Upright rods guard the camera tower of a soccer robot against hands and collisions. This socket stands each rod on the deck. Datum: the rod's axis and the deck's top face.

- Rod: 10 mm across, its lower end 10 mm above the deck
- Deck: 5 mm aluminium, with one countersunk M5 screw from below on the axis, standing 9 mm above the deck
- Load: 50 N fore and aft on the rod, 493 mm above the deck
- The rod lifts out for repair, and must not turn or rattle in play
- Deck's edge: 12.8 mm from the axis
- Height available: 40 mm
- 12 a year

A hand at the top works on a long lever: 50 N x 493 mm = 24.7 N m at the deck. A single central screw has to hold that, so the foot's radius counts. At 18 mm across, the edge is 9 mm from the screw, which then sees about 2.7 kN. An M5 of class 10.9 stands nearly 12 kN. A wider foot would soon reach the deck's edge.

The floor is 10 mm thick, as the rod's end asks, and gives the screw 9 mm of thread. Above it, a bore of 10.1 mm holds the rod over 14 mm, with walls of about 4 mm. An M4 set screw, 17 mm up, stops rattle and turning and lets the rod out again.

Every face is round about one axis, so the foot is turned and bored from 6061 bar and parted off. Only the set screw's hole needs a second step.

The model, in CadQuery:

```python
"""Guard foot."""

import cadquery as cq

GUARD_D = 10
GUARD_FOOT_H = 24
GUARD_FLOOR = 10

part = (
    cq.Workplane("XZ")
    .polyline([
        (2.5, 0),
        (9, 0),
        (9, GUARD_FOOT_H - 1),
        (8, GUARD_FOOT_H),
        (GUARD_D / 2 + 0.05, GUARD_FOOT_H),
        (GUARD_D / 2 + 0.05, GUARD_FLOOR),
        (2.5, GUARD_FLOOR),
    ])
    .close()
    .revolve(360, (0, 0, 0), (0, 1, 0))
)
part = part.cut(
    cq.Workplane("XZ", origin=(0, 9, GUARD_FOOT_H - 7)).circle(4 / 2).extrude(9)
)  # set screw

result = part
```
